Cameras held by a single screw tend to twist on their shelf. Ours have a socket for a 7 mm stud, 14 mm from that screw, and we need the part that enters it. Datum is the top of a 1 mm rubber pad glued to the shelf. The pad has a 5.5 mm hole, and under it the aluminium shelf has an M4 thread; the shelf is 6.6 mm thick there and nothing should stand out below. The socket accepts up to 7 mm of height. A heavy lens twists the camera with up to 0.5 N m. Users with other cameras swap this part for a pin, with an ordinary screwdriver. Indoors, 400 a year.

The twist puts 0.5 / 0.014 = 36 N sideways on the stud. I turn it from 303 stainless, which stands being handled and swapped without paint or plating.

The head is 7 mm across and 6.5 mm high, with a 1.5 mm chamfer so that the camera finds it. Below it a 5.2 mm shoulder passes through the pad's hole and seats on the shelf's metal. Without that shoulder the stud would tighten against rubber and work loose.

The M4 end is 6 mm long and stays inside the 6.6 mm shelf. Its 3 mm relief under the shoulder is the weakest section: 36 N acting 4.3 mm above it gives about 58 MPa.

A slot 1.2 mm wide and 1.5 deep takes the screwdriver. The head also has a shallow groove, 5 mm in diameter.

The model, in build123d:

```python
"""Locating stud."""

from math import hypot
from build123d import *

PAD_T = 1
PAD_HOLE = 5.5
STUD_D, STUD_H, STUD_THREAD = 7, 6.5, 6          # it keeps a camera with a socket of this size from turning
STUD = ([(4, -PAD_T - STUD_THREAD, 0.5), (4, -PAD_T), (PAD_HOLE - 0.3, -PAD_T), (PAD_HOLE - 0.3, 0), (STUD_D, 0), (STUD_D, STUD_H, 1.5)], [])
STUD_SLOT = (1.2, 1.5)                           # width, depth
PIN_GROOVES = [(3, -PAD_T - 1.3, 1.3)]
STUD_GROOVES = PIN_GROOVES + [(5, 1.5, 2)]


def contour(profile, inside=False):
    """A half section as (radius, z) points, with its chamfers."""
    rows = [(r[0] / 2, r[1], r[2] if len(r) > 2 else 0) for r in profile]
    beyond = 1 if inside else -1
    rows = [(rows[0][0] + beyond, rows[0][1], 0), *rows, (rows[-1][0] + beyond, rows[-1][1], 0)]
    points = []
    for before, (r, z, edge), after in zip(rows, rows[1:], rows[2:]):
        for other in (before, after) if edge else ((r, z),):
            far = hypot(other[0] - r, other[1] - z) or 1
            points.append((r + (other[0] - r) * edge / far, z + (other[1] - z) * edge / far))
    return points


def half_section(outside, inside=()):
    bore = contour(inside, True)[::-1] if inside else [(0, outside[-1][1]), (0, outside[0][1])]
    with BuildSketch(Plane.XZ) as section:
        Polygon(*contour(outside), *bore, align=None)
    return section.sketch


def groove_sections(grooves):
    with BuildSketch(Plane.XZ) as sections:
        for diameter, start, width in grooves:
            with Locations((diameter / 2, start)):
                Rectangle(diameter, width, align=Align.MIN)
    return sections.sketch


with BuildPart() as stud:
    revolve(half_section(*STUD), Axis.Z)
    revolve(groove_sections(STUD_GROOVES), Axis.Z, mode=Mode.SUBTRACT)
    with Locations((0, 0, STUD_H)):
        Box(2 * STUD_D, STUD_SLOT[0], 2 * STUD_SLOT[1], mode=Mode.SUBTRACT)

result = stud.part
```
